- Frame of a small classroom robot car; carries everything. 2,000 a year, indoors, under 150 g.
- Datum (mm): x rearward from the front face of the rangefinder's circuit board, y from the centreline, z from the floor.
- Two gearmotors: mounting faces at y ±43, shafts at x 104.5, z 33. Ahead of each shaft: a 4 mm peg at 11, two M3 bolts at 20.3 (17.5 apart, upright), a strap hook at 33.5. Reaction 0.078 N m.
- Wheel hubs reach in to y ±46.
- M3 points at z 21: caster (24.5, ±11), line-sensor pillars (24.5, ±20.5).
- M3 points at z 52: rangefinder board (21.5, ±5), with solder pins below it back to x 16 at y −7.5; electronics pillars (33.5, ±18.5), (103.5, −6), (103.5, 17.5).
- Six cables, up to 3.5 thick, with plugs up to 2.54 x 7.8, pass from above to below.
- Pupils bolt on parts with M3 screws, front and rear.

Two upright motor faces, a deck at 52 mm and a ledge at 21 mm suggest one folded channel. I use 2 mm aluminium 5052, laser-cut and folded six times at a 2 mm inside radius. It weighs about 120 g and gives an M3 thread four turns.

The walls' outer faces are at y ±45, 1 mm clear of the hubs. The corners stay open by 2 mm, so the folded walls clear each other. Each wall has clearance for the shaft, peg, bolts and hook. The bolts share 0.078 N m over 17.5 mm, about 4.5 N each.

Twelve holes lie near folds, where bending could distort them, so they are drilled afterwards; the six for the caster, line pillars and rangefinder board are tapped. A notch through the front fold clears the solder pins.

Deck slots 3.6 mm wide pass the cables and their plugs edgewise. The walls run on into round front ears and slanted rear tabs with 4 mm holes for pupils' screws. An arrow in the deck points forward.

The part in FreeCAD (millimetres):

```python
"""Chassis."""

import math
import FreeCAD as App
import Part
from FreeCAD import Vector

SHEET, BEND_R = 2, 2  # bend radius of one thickness
WIDTH, FRONT_X, REAR_X, BOTTOM_Z, DECK_Z = 90, 14.5, 131, 21, 52
CORNER_R = BEND_R + SHEET
DECK_X0, DECK_X1, DECK_Y = FRONT_X + CORNER_R, REAR_X - CORNER_R, WIDTH / 2 - CORNER_R  # flat of the deck
WALL_Z0, WALL_Z1 = BOTTOM_Z + CORNER_R, DECK_Z - CORNER_R  # flat of the end walls
FRONT_LEDGE, REAR_LEDGE, REAR_LEDGE_W = 15.5, 14, 36
EAR_R, EAR_BORE, EAR_PCD, SPARE_D = 12.5, 7.5, 16, 4
EAR_Z = BOTTOM_Z + EAR_R
TAB_L, TAB_H, TAB_ANGLE, TAB_PITCH = 31.5, 26, 20, 7.5
SLOT_W, M3, M3_CLEAR = 3.6, 3, 3.4
PIN_RELIEF = (5.5, 9.5)  # clears the solder pins under the rangefinder adapter
FRONT_RELIEFS, REAR_RELIEFS = [(16, 31), PIN_RELIEF], [(22.5, 32)]  # slots through the end bends, from y to y
CABLE_HOLE, CABLE_HOLE_D = (30.5, 35), 10
FRONT_SLOT_X, PORT_SLOT_Y, CROSS_SLOT_X, LONG_SLOT_Y = 22.4, 30, 71, 17.5
DECK_SLOTS = [((FRONT_SLOT_X, 16.5), (FRONT_SLOT_X, 30)), ((41.5, PORT_SLOT_Y), (50, PORT_SLOT_Y)),
              ((CROSS_SLOT_X, 14.5), (CROSS_SLOT_X, 34)), ((90, LONG_SLOT_Y), (112.5, LONG_SLOT_Y))]  # from centre to centre
WINDOW_X, WINDOW_L, WINDOW_W, DECK_HOLE, ARROW_TIP = 32.5, 17.5, 15, (40.5, 16.5), (101.5, -33)
L_SLOT_CORNER, L_SLOT_RUN, L_SLOT_DROP = (30.5, 41), 12.5, 7
SMILE_Z, SMILE_W, SMILE_RISE = 36, 44, 2
AXLE_X = 104.5
WHEEL_D = 66
AXLE_Z = WHEEL_D / 2
BOLT_X = -20.3
BOLT_PITCH = 17.5
PEG_X = -11
HOOK_X, HOOK_Z = -33.5, 1.5
LEDGE_X = 24.5
CASTER_PITCH = 22
STACK_X = 69.5
PILLARS = [(-36, -18.5), (-36, 18.5), (34, -6), (34, LONG_SLOT_Y)]
ADAPTER_SCREWS = [(21.5, -5), (21.5, 5)]
LINE_ARM_Y = 20.5
LINE_SCREWS = [(LEDGE_X, -LINE_ARM_Y), (LEDGE_X, LINE_ARM_Y)]


def both(*points):
    return [(x, side * y) for x, y in points for side in (-1, 1)]


DECK_HOLES = both((30, 12), (52, 11), (59.5, 25.5), (77.5, 20.5))
FRONT_HOLES = [(-25, 31), (25, 31)]  # two thicknesses clear of the bend
DECK_DRILLED = {CABLE_HOLE_D: both(CABLE_HOLE), 6: both((123, 13)), M3: both((125, 20.5))}  # beside a bend, so drilled after bending
LEDGE_TAPPED = both((LEDGE_X, CASTER_PITCH / 2)) + LINE_SCREWS


def prism(curves, direction):
    return Part.Face(Part.Wire([curve.toShape() for curve in curves])).extrude(direction)


def polygon_prism(points, direction):
    return Part.Face(Part.makePolygon(points + points[:1])).extrude(direction)


def holes(places, d, z, height):
    return [Part.makeCylinder(d / 2, height, Vector(x, y, z)) for x, y in places]


def slot(start, end, width, z, height):
    """An upright slot, from centre to centre."""
    a, b = Vector(start[0], start[1], z), Vector(end[0], end[1], z)
    along = (b - a).normalize() * (width / 2)
    across = Vector(-along.y, along.x, 0)
    return prism([
        Part.LineSegment(a - across, b - across),
        Part.Arc(b - across, b + along, b + across),
        Part.LineSegment(b + across, a + across),
        Part.Arc(a + across, a - along, a - across),
    ], Vector(0, 0, height))


def rounded(box, axis, radius):
    """The box with its edges along the axis filleted."""
    edges = [e for e in box.Edges if e.tangentAt(e.FirstParameter).cross(axis).Length < 1e-6]
    return box.makeFillet(radius, edges)


def deck_cutouts():
    z = DECK_Z - CORNER_R
    cuts = []
    for (x0, y0), (x1, y1) in DECK_SLOTS:
        for side in (-1, 1):
            cuts.append(slot((x0, side * y0), (x1, side * y1), SLOT_W, z, CORNER_R))
    pillars = [(STACK_X + x, y) for x, y in PILLARS[:3]]  # the fourth pillar stands on a long slot
    for d, places in [(SPARE_D, both(DECK_HOLE)), (M3, DECK_HOLES), (M3_CLEAR, pillars),
                      *DECK_DRILLED.items(), (M3, ADAPTER_SCREWS)]:
        cuts += holes(places, d, z, CORNER_R)
    for x, reliefs in ((FRONT_X, FRONT_RELIEFS), (DECK_X1, REAR_RELIEFS)):
        for y0, y1 in reliefs:
            for y in (-y1, y0):
                cuts.append(Part.makeBox(CORNER_R, y1 - y0, CORNER_R, Vector(x, y, z)))
    # window with a keyhole notch
    window = Part.makeBox(WINDOW_L, WINDOW_W, CORNER_R, Vector(WINDOW_X, -WINDOW_W / 2, z))
    window = rounded(window, Vector(0, 0, 1), 2)
    reach = (6.5 - SLOT_W) / 2
    notch = slot((WINDOW_X - reach, 0), (WINDOW_X + reach, 0), SLOT_W, z, CORNER_R)
    tip_x, tip_y = ARROW_TIP
    arrow = polygon_prism(
        [Vector(tip_x + x, tip_y + y, z) for x, y in
         [(0, 0), (4, -2.2), (4, -1.2), (14, -1.2), (14, 1.2), (4, 1.2), (4, 2.2)]],
        Vector(0, 0, CORNER_R))
    return cuts + [window, notch, arrow]


def side_wall():
    """A side wall with its ear and tab, at -y."""
    slope, tab_end = math.tan(math.radians(TAB_ANGLE)), DECK_X1 + TAB_L

    def on_tab(column, rise):
        run = TAB_L - 4 - column * TAB_PITCH
        return DECK_X1 + run, BOTTOM_Z + TAB_H / 2 + run * slope + rise

    # drawn flat, then stood up
    outline = Part.makePolygon([Vector(x, y, 0) for x, y in [
        (0, BOTTOM_Z), (DECK_X1, BOTTOM_Z), (tab_end, BOTTOM_Z + TAB_L * slope), (tab_end, BOTTOM_Z + TAB_H + TAB_L * slope),
        (DECK_X1, BOTTOM_Z + TAB_H), (DECK_X1, WALL_Z1), (DECK_X0, WALL_Z1), (DECK_X0, EAR_Z + EAR_R), (0, EAR_Z + EAR_R)]])
    ear = Part.Arc(Vector(0, EAR_Z + EAR_R, 0), Vector(-EAR_R, EAR_Z, 0), Vector(0, BOTTOM_Z, 0)).toShape()
    wall = Part.Face(Part.Wire(outline.Edges + [ear])).extrude(Vector(0, 0, SHEET))
    tab_corners = [e for e in wall.Edges
                   if e.CenterOfMass.x > tab_end - 1e-6 and abs(e.CenterOfMass.z - SHEET / 2) < 1e-6]
    wall = wall.makeFillet(3.5, tab_corners)
    ear_corner = Vector(DECK_X0, EAR_Z + EAR_R, SHEET / 2)
    wall = wall.makeFillet(1, [min(wall.Edges, key=lambda e: e.CenterOfMass.distanceToPoint(ear_corner))])

    corner_x, corner_z = L_SLOT_CORNER
    hook_x, hook_z, hook_reach = AXLE_X + HOOK_X, AXLE_Z + HOOK_Z, (7.5 - 4.8) / 2
    ear_angles = [math.radians(angle) for angle in range(0, 360, 45)]
    cuts = [
        *holes([on_tab(column, rise) for column in range(3) for rise in (-TAB_PITCH, TAB_PITCH)], SPARE_D, 0, SHEET),
        slot(on_tab(3, 0), on_tab(0, 0), SPARE_D, 0, SHEET),
        slot(L_SLOT_CORNER, (corner_x + L_SLOT_RUN, corner_z), SLOT_W, 0, SHEET),
        slot(L_SLOT_CORNER, (corner_x, corner_z - L_SLOT_DROP), SLOT_W, 0, SHEET),
        *holes([(AXLE_X, AXLE_Z)], 8, 0, SHEET),  # shaft
        *holes([(AXLE_X + PEG_X, AXLE_Z)], 4.6, 0, SHEET),  # locating peg
        *holes([(AXLE_X + x, AXLE_Z + z) for x, z in both((BOLT_X, BOLT_PITCH / 2))], M3_CLEAR, 0, SHEET),
        slot((hook_x - hook_reach, hook_z), (hook_x + hook_reach, hook_z), 4.8, 0, SHEET),  # clears the motor's strap hook
        *holes([(0, EAR_Z)], EAR_BORE, 0, SHEET),
        *holes([(EAR_PCD / 2 * math.cos(a), EAR_Z + EAR_PCD / 2 * math.sin(a)) for a in ear_angles], SPARE_D, 0, SHEET),
    ]
    wall = wall.cut(cuts)
    wall.rotate(Vector(0, 0, 0), Vector(1, 0, 0), 90)
    wall.translate(Vector(0, SHEET - WIDTH / 2, 0))
    return wall


def front_cutouts():
    """The curved slot and the holes of the front wall."""
    radius = (SMILE_W**2 / 4 + SMILE_RISE**2) / (2 * SMILE_RISE)
    half = SHEET / 2
    end_y, end_z = SMILE_W / 2, SMILE_Z + SMILE_RISE
    dy, dz = half * end_y / radius, half * (radius - SMILE_RISE) / radius  # across the slot at its end

    def at(y, z):
        return Vector(FRONT_X, y, z)

    lower_left, lower_right = at(-end_y - dy, end_z - dz), at(end_y + dy, end_z - dz)
    upper_left, upper_right = at(-end_y + dy, end_z + dz), at(end_y - dy, end_z + dz)
    smile = prism([
        Part.Arc(lower_left, at(0, SMILE_Z - half), lower_right),
        Part.Arc(lower_right, at(end_y + dz, end_z + dy), upper_right),
        Part.Arc(upper_right, at(0, SMILE_Z + half), upper_left),
        Part.Arc(upper_left, at(-end_y - dz, end_z + dy), lower_left),
    ], Vector(SHEET, 0, 0))
    return [smile] + [Part.makeCylinder(SPARE_D / 2, SHEET, at(y, z), Vector(1, 0, 0)) for y, z in FRONT_HOLES]


# deck, end walls and ledges
outside = Part.makeBox(REAR_X - FRONT_X, 2 * DECK_Y, DECK_Z - BOTTOM_Z, Vector(FRONT_X, -DECK_Y, BOTTOM_Z))
outside = rounded(outside, Vector(0, 1, 0), CORNER_R)
inside = Part.makeBox(REAR_X - FRONT_X - 2 * SHEET, 2 * DECK_Y, DECK_Z - BOTTOM_Z - 2 * SHEET,
                      Vector(FRONT_X + SHEET, -DECK_Y, BOTTOM_Z + SHEET))
inside = rounded(inside, Vector(0, 1, 0), BEND_R)
gap = Part.makeBox(REAR_X - REAR_LEDGE - FRONT_X - FRONT_LEDGE, 2 * DECK_Y, SHEET,
                   Vector(FRONT_X + FRONT_LEDGE, -DECK_Y, BOTTOM_Z))
chassis = outside.cut(inside).cut(gap)

# the rear wall tapers to its ledge
taper = polygon_prism(
    [Vector(REAR_X, y, z) for y, z in
     [(REAR_LEDGE_W / 2, 0), (DECK_Y, 0), (DECK_Y, WALL_Z1), (REAR_LEDGE_W / 2, WALL_Z0)]],
    Vector(-REAR_LEDGE, 0, 0))
chassis = chassis.cut(taper).cut(taper.mirror(Vector(0, 0, 0), Vector(0, 1, 0)))

# side bends
centre = Vector(DECK_X0, DECK_Y, WALL_Z1)
out, up = Vector(0, 1, 0), Vector(0, 0, 1)
diagonal = (out + up) * math.sqrt(0.5)
bend = prism([
    Part.LineSegment(centre + out * BEND_R, centre + out * CORNER_R),
    Part.Arc(centre + out * CORNER_R, centre + diagonal * CORNER_R, centre + up * CORNER_R),
    Part.LineSegment(centre + up * CORNER_R, centre + up * BEND_R),
    Part.Arc(centre + up * BEND_R, centre + diagonal * BEND_R, centre + out * BEND_R),
], Vector(DECK_X1 - DECK_X0, 0, 0))
chassis = chassis.fuse(bend).fuse(bend.mirror(Vector(0, 0, 0), Vector(0, 1, 0)))

wall = side_wall()
chassis = chassis.fuse(wall).fuse(wall.translated(Vector(0, WIDTH - SHEET, 0)))

ledge_holes = holes(LEDGE_TAPPED, M3, BOTTOM_Z, SHEET)
chassis = chassis.cut(deck_cutouts() + front_cutouts() + ledge_holes)

result = chassis.removeSplitter()
Part.show(result)
```
